We need the two short sides of a bolted rim round an oil tank's top: 600 a year. Sizes run outward from the end collar's inner face and sideways from the centreline.

- Collar below: 8 mm thick and 740 mm long. Nothing may project inward of its inner face.
- Side rims: from 360 to 415 mm sideways, ending at the datum face. Their tops are 10 mm above the collar; keep flush.
- Their M12 bolts stand 390 mm sideways; the last is 63 mm inward.
- On top: an 8 mm gasket between two 6 mm round bars, centred 3 and 47 mm out, which stop the cover. Bolts pass through the gasket.
- Loads: fitters may overtighten the bolts, and the rim must stay flat. Oil at 30 kPa lifts the cover with 0.03 × 720 × 1,244 = 27 kN. Lugs under the side rims lift the 4,300 kg unit.
- Outdoors.

The oil's 27 kN is shared by the whole rim, so hard tightening matters more. Each bolt bends the rim between the two stop bars. Through a hole, 1 kN gives 1,000 × (27 × 17 / 44) / (72.7 × 10² / 6) = 8.6 MPa. So 10 mm S355 yields at about 41 kN a bolt, where S235 would yield at 27. Tighter bolts, and what the lift adds, are to be tested.

The bar is 55 mm wide, which leaves 8 mm outside the outer stop's centreline for its weld. Ten 14 mm holes, 86.7 mm apart, lie 30 mm from the inner edge, with 17 mm of gasket between them and the inner bar.

At 830 mm long, this piece takes in both corners, and the side rims butt against its inner edge. A mitre would run straight through each corner hole; here the joint passes 23 mm from it. 

It is laser cut from flat plate, holes included.

The part in CadQuery (millimetres):

```python
"""End rim."""

import cadquery as cq

TANK_W = 740
RIM_SEAT = 10
HALF_W = TANK_W / 2
OPEN_X = HALF_W - RIM_SEAT
DEBURR = 0.3  # cut edges that a hand meets are dressed with a flap disc; small pieces are tumbled
RIM_W, RIM_T, RIM_CORNER_R = 55, 10, 10
BOLT_D = 14
BOLT_OFFSET = 30
END_BOLTS = 10
END_BOLT_PITCH = 2 * (OPEN_X + BOLT_OFFSET) / (END_BOLTS - 1)

rim = (
    cq.Workplane("XY")
    .box(2 * (OPEN_X + RIM_W), RIM_W, RIM_T, centered=(True, False, False))
    .edges("|Z").edges(">Y")
    .fillet(RIM_CORNER_R)
    .faces(">Z")
    .workplane(origin=(0, BOLT_OFFSET, 0))
    .rarray(END_BOLT_PITCH, 1, END_BOLTS, 1)
    .hole(BOLT_D)
    .faces("|Z")
    .edges()
    .chamfer(DEBURR)
)

result = rim
```
